- Covers the idle pockets of a sliding crucible block in an electron-beam evaporator, leaves the one in use open, and roofs the electron emitter beside it.
- Datum: centre of the pocket in use; x across, y along the slide, heights from the block's top.
- Pockets: 37.6 mm across. Over the full stroke, their centres lie anywhere from y = −126 to 126.
- Emitter: x = 30 to 60, y = −34 to 34, below the cover.
- A water-cooled wall, its top 2 mm up, spans x = −81.5 to −65.5 and y = −85 to 60. Threads M6 lie below it at x = −73.5, y = −67.5 and 42.5.
- Magnet poles stand at y = ±40 from x = 30 on; coils start at x = 62.
- Assume 200 W of stray heat near the open pocket. Ultra-high vacuum.
- 16 a year.

Heat decides the material: oxygen-free copper, 8 mm thick, laser cut from plate.

- The main strip is 56 wide and runs from y = −147 to 157. The outermost pocket rims reach 126 + 18.8 = 144.8, so every idle pocket stays covered.
- A tab, 145 wide, lies on the cooled wall. Over the 53 mm from the hole's edge to the screws, 200 W needs 200 × 0.0535 / (390 × 0.00116) = 24 K.
- A wing reaches x = 60 and y = ±38 over the emitter. Its straight edges stay 2 mm clear of poles and coils. In the two inside corners, the 5 mm radius leaves only 5 − √(3² + 3²) = 0.76 mm to the poles' corners, which is just enough: with 0.3 mm of play at each screw, the cover can shift and turn by 0.3 × √(1 + (2 × 103.5 / 110)²) = 0.64 mm toward a pole there.
- The hole is 40 wide, a little more than the pocket. Its upper half is flared on the mill to 48, which opens the way for the slanting beam and vapour.
- Two 6.6 holes take long screws through the wall, so the cover lifts off for cleaning.
- Corners have a 5 mm radius.

CAD program (CadQuery, mm):

```python
"""Hearth cover. Screwed onto the water-cooled side shield; it covers the idle pockets, and its wing roofs the emitter. The origin is over the centre of the pocket in use, on the cover's underside, 2 above the block's top."""

import cadquery as cq

CLEAR = {3: 3.4, 4: 4.5, 5: 5.5, 6: 6.6, 8: 9}
WATER_AT = (-82, -20)
BEAM_SPOT = 275
BED_L = 432
COVER_HALF = 28
COVER_T = 8
COVER_START = 128
COVER_HOLE = 40
COVER_CORNER = 5
COVER_SCREW_PITCH = 110
POLE_GAP = 80
EMITTER_ROOM = POLE_GAP - 4
ANODE_X = (30, 60)
SIDE_SHIELD = (190, 335, 16)
LOOP_GAP = 1
SHIELD_X, CLAMP_Z = WATER_AT[0] + LOOP_GAP / 2, -sum(SIDE_SHIELD[:2]) / 2

cover_screws = [(SHIELD_X + SIDE_SHIELD[2] / 2, -CLAMP_Z - BEAM_SPOT + s * COVER_SCREW_PITCH / 2) for s in (-1, 1)]

near, far, (start, end), wing = COVER_START - BEAM_SPOT, BED_L - BEAM_SPOT, (z - BEAM_SPOT for z in SIDE_SHIELD[:2]), EMITTER_ROOM / 2
cover = (
    cq.Workplane("XY")
    .polyline([(-COVER_HALF, near), (COVER_HALF, near), (COVER_HALF, -wing), (ANODE_X[1], -wing), (ANODE_X[1], wing), (COVER_HALF, wing), (COVER_HALF, far),
               (-COVER_HALF, far), (-COVER_HALF, end), (SHIELD_X, end), (SHIELD_X, start), (-COVER_HALF, start)])
    .close()
    .extrude(COVER_T)
    .edges("|Z")
    .fillet(COVER_CORNER)
    .faces(">Z")
    .workplane(origin=(0, 0, 0))
    .cskHole(COVER_HOLE, COVER_HOLE + COVER_T, 90)
    .pushPoints(cover_screws)
    .hole(CLEAR[6])
)

result = cover
```
